This cover closes the rear of a servo motor against dust and splashes, over a resolver and shaft that end 21 mm behind the housing's rear face, the datum. It is held by M3 screws at (±38.3, ±23) on a fluted housing about 84 mm square, over a 1.5 mm gasket to be squeezed to 1.2 mm, and on the side at y = 42.5 mm it carries an outlet cover of 23 x 14.6 mm centred at 17.5 mm, with two 2.2 mm tapping screws at x = 8.5, z = 21.8 and x = -8.5, z = 13.2, and a snap-in socket needing a 7 x 5.2 mm window in a 2.9 mm wall at 18.2 mm. In an emergency a fitter must reach the shaft's end with a 5 mm hexagon key; the housing reaches 100 °C, 40 mm of length is free, and 5,000 are needed a year.

A closed shell with a flat outlet, a window and screw ribs suits injection moulding, and PBT with 30 % glass stands the 100 °C housing. The mould parts at the foot; a side slide forms the outlet pad, its window and its two pilot holes.

The cap is 25 mm long with 2.6 mm walls, so its inner face lies 1.4 mm behind the resolver. A flat pad, 31 mm wide, rises from the 81.4 mm round wall to carry the outlet cover, blended with a 4 mm radius. Inside it, two 4.4 mm ribs give the tapping screws 7 mm deep holes of 1.8 mm. The core's draft thickens the pad's wall from 2.6 mm at the foot to the socket's 2.9 mm at the window.

The foot is 4.4 mm thick under the M3 heads. A 1.2 mm rebate lets the foot seat solidly while the gasket is squeezed by 20 %.

For the hexagon key, a 10 mm spot in the end is thinned to 1.4 mm. It stays sealed until someone drills it; the cap is then replaced. The spot is thinned from inside, so a plain outer face would not show the fitter where to drill. A 10 mm ring and a centre point for the drill are therefore moulded into that face on the shaft's axis, 0.4 mm deep, which leaves 1 mm of wall under them. The warning label, a triangle of 50 mm a side, covers both, so its designer is asked to print the same 10 mm ring and centre point on it; the moulded ones remain if the label is lost.

The part in FreeCAD (millimetres):

```python
"""Cap."""

import math
import FreeCAD as App
import Part
from FreeCAD import Vector

FRAME, FLAT, FLUTE_R, RIDGE_R = 85, 54, 10.5, 2.5
FRONT_L, STACK_L, REAR_L, CAP_L = 22, 38, 45, 25
STACK_END = FRONT_L + STACK_L
REAR_END = STACK_END + REAR_L
RIDGE_ACROSS, RIDGE_OUT = 23, 38.3  # a screw in a ridge of the housing
TIE_AT = [(i * RIDGE_ACROSS, j * RIDGE_OUT) for i, j in ((1, 1), (-1, 1), (-1, -1), (1, -1))]
CAP_SCREW_AT = [(y, x) for x, y in TIE_AT]
REAR_DRAFT = 0.8
TIE_POCKET_FLANK = 18.2
TIE_POCKET_FLOOR = 34
TIE_POCKET_R = 5
M3_HOLE = 3.4
RESOLVER_PLUG_Z = 123.2
CAP_D, CAP_WALL, CAP_EDGE_R, CAP_DRAFT, CAP_FOOT_T = 81.4, 2.6, 7, 2, 4.4
PAD_W, PAD_TOP, PAD_L, PAD_EDGE_R, PAD_BLEND_R = 31, FRAME / 2, 24.9, 2, 4
DRILL_SPOT_D, DRILL_SPOT_T = 10, 1.4  # drilled through to turn the shaft by hand
DRILL_MARK_DEPTH = 0.4  # of the ring and the centre point that show the spot from outside
GASKET_GAP = 1.2
CAP_REBATE_INSET = 1.2
WINDOW, PAD_RIB_W, PAD_RIB_Y, PILOT_HOLE_D, PILOT_HOLE_L = (7, 5.2), 4.4, 34.4, 1.8, 7  # the window takes the resolver's socket
SIGNAL_Z = 122.5
SIGNAL_SCREW_AT = [(8.5, -4.3), (-8.5, 4.3)]


def slope(angle):
    return math.tan(math.radians(angle))


def rounded_wire(points, radii):
    """A closed outline through the points, each corner rounded by its radius (0: sharp)."""
    corners = []
    for k, (p, radius) in enumerate(zip(points, radii)):
        a = (points[k - 1] - p).normalize()
        b = (points[(k + 1) % len(points)] - p).normalize()
        half = a.getAngle(b) / 2
        reach = radius / math.tan(half)
        middle = p + (a + b).normalize() * (radius / math.sin(half) - radius)
        corners.append((p + a * reach, middle, p + b * reach))
    edges = []
    for k, (start, middle, end) in enumerate(corners):
        if radii[k] > 0:
            edges.append(Part.Arc(start, middle, end).toShape())
        edges.append(Part.LineSegment(end, corners[(k + 1) % len(corners)][0]).toShape())
    return Part.Wire(edges)


def rounded_rectangle(x, y, z, width, length, radius):
    """A level rounded rectangle, centred on (x, y, z)."""
    w, l = width / 2, length / 2
    points = [Vector(x + i * w, y + j * l, z) for i, j in ((-1, -1), (1, -1), (1, 1), (-1, 1))]
    return rounded_wire(points, [radius] * 4)


def revolved(points, rounds=()):
    """A closed outline of (radius, z) revolved about Z; rounds: (corner's index, fillet radius)."""
    radii = [0] * len(points)
    for k, radius in rounds:
        radii[k] = radius
    section = Part.Face(rounded_wire([Vector(x, 0, z) for x, z in points], radii))
    return section.revolve(Vector(0, 0, 0), Vector(0, 0, 1), 360)


def frame_outline(z=0, grow=0):
    h, n = FRAME / 2 + grow, FLAT / 2 + grow
    points = [(h, -n), (h, n), (n, n), (n, h), (-n, h), (-n, n),
              (-h, n), (-h, -n), (-n, -n), (-n, -h), (n, -h), (n, -n)]
    radii = [RIDGE_R + grow, RIDGE_R + grow, FLUTE_R - grow] * 4
    return rounded_wire([Vector(x, y, z) for x, y in points], radii)


def tie_pockets(z=0, grow=0):
    """Four reliefs in the housing's outline, which the foot follows."""
    return [rounded_rectangle(i * (TIE_POCKET_FLANK + 10), j * (TIE_POCKET_FLOOR + 10), z,
                              20 + 2 * grow, 20 + 2 * grow, TIE_POCKET_R + grow)
            for i in (-1, 1) for j in (-1, 1)]


def cap_room():
    """The hollow of the cap."""
    deep, r = CAP_L - CAP_WALL, CAP_D / 2 - CAP_WALL
    room = revolved([(0, 0), (r, 0), (r - deep * slope(CAP_DRAFT), deep), (DRILL_SPOT_D / 2 + 3, deep), (DRILL_SPOT_D / 2, CAP_L - DRILL_SPOT_T), (0, CAP_L - DRILL_SPOT_T)],
                    [(2, CAP_EDGE_R - CAP_WALL)])
    y, width, t = PAD_TOP - CAP_WALL - 8, PAD_W - 2 * CAP_WALL, deep * slope(1)
    pad_room = Part.makeLoft([rounded_rectangle(0, y, 0, width, 16, 1),
                              rounded_rectangle(0, y, deep, width - 2 * t, 16 - 2 * t, 1 - t)], True, True)
    room = room.fuse(pad_room).removeSplitter()
    for x, y in SIGNAL_SCREW_AT:  # ribs take the cover's screws
        z = SIGNAL_Z - REAR_END - y - PAD_RIB_W / 2
        middle, length, t = (PAD_RIB_Y + PAD_TOP) / 2, PAD_TOP - PAD_RIB_Y, (CAP_L - z) * slope(1)
        rib = Part.makeLoft([rounded_rectangle(x, middle, z, PAD_RIB_W, length, 1),
                             rounded_rectangle(x, middle, CAP_L, PAD_RIB_W + 2 * t, length + 2 * t, 1 + t)], True, True)
        room = room.cut(rib)
    return room


grow, r = -REAR_L * slope(REAR_DRAFT), CAP_D / 2
t = CAP_FOOT_T * slope(1)
foot = Part.makeLoft([frame_outline(0, grow), frame_outline(CAP_FOOT_T, grow - t)], True, True)
for low, high in zip(tie_pockets(0, -grow), tie_pockets(CAP_FOOT_T, -grow + t)):
    foot = foot.cut(Part.makeLoft([low, high], True, True))

cap = revolved([(0, 0), (r, 0), (r - CAP_L * slope(CAP_DRAFT), CAP_L), (0, CAP_L)], [(2, CAP_EDGE_R)])
w = PAD_W / 2 - PAD_L * slope(CAP_DRAFT)
pad = rounded_wire([Vector(-PAD_W / 2, PAD_TOP, 0), Vector(PAD_W / 2, PAD_TOP, 0), Vector(w, PAD_TOP, PAD_L), Vector(-w, PAD_TOP, PAD_L)],
                   [0, 0, PAD_EDGE_R, PAD_EDGE_R])
cap = cap.fuse(Part.Face(pad).extrude(Vector(0, -16, 0))).removeSplitter()
wall_y = math.sqrt(r ** 2 - (PAD_W / 2) ** 2)
blend = [e for e in cap.Edges
         if e.BoundBox.ZLength > CAP_L / 2 and abs(e.CenterOfMass.y - wall_y) < 1.5]
cap = cap.makeFillet(PAD_BLEND_R, blend)  # all round, where the pad meets the wall
cap = cap.fuse(foot).removeSplitter()
cap = cap.cut(cap_room())

# rebate for the gasket
width = PAD_W - 2 * CAP_REBATE_INSET
rebate = Part.makeCylinder(r - CAP_REBATE_INSET, GASKET_GAP)
rebate = rebate.fuse(Part.makeBox(width, PAD_TOP - CAP_REBATE_INSET, GASKET_GAP, Vector(-width / 2, 0, 0))).removeSplitter()
cap = cap.cut(rebate)

for x, y in CAP_SCREW_AT:
    cap = cap.cut(Part.makeCylinder(M3_HOLE / 2, CAP_FOOT_T, Vector(x, y, 0)))

window = rounded_wire([Vector(i * WINDOW[0] / 2, PAD_TOP, RESOLVER_PLUG_Z - REAR_END + j * WINDOW[1] / 2)
                       for i, j in ((-1, -1), (1, -1), (1, 1), (-1, 1))], [0.5] * 4)
cap = cap.cut(Part.Face(window).extrude(Vector(0, -2 * CAP_WALL, 0)))

for x, y in SIGNAL_SCREW_AT:
    cap = cap.cut(Part.makeCylinder(PILOT_HOLE_D / 2, PILOT_HOLE_L, Vector(x, PAD_TOP, SIGNAL_Z - REAR_END - y), Vector(0, -1, 0)))

for d in (0, DRILL_SPOT_D):  # the drill's centre point, and the ring round its spot
    cap = cap.cut(revolved([(max(d / 2 - DRILL_MARK_DEPTH, 0), CAP_L), (d / 2, CAP_L - DRILL_MARK_DEPTH), (d / 2 + DRILL_MARK_DEPTH, CAP_L)]))

result = cap.removeSplitter()
Part.show(result)
```
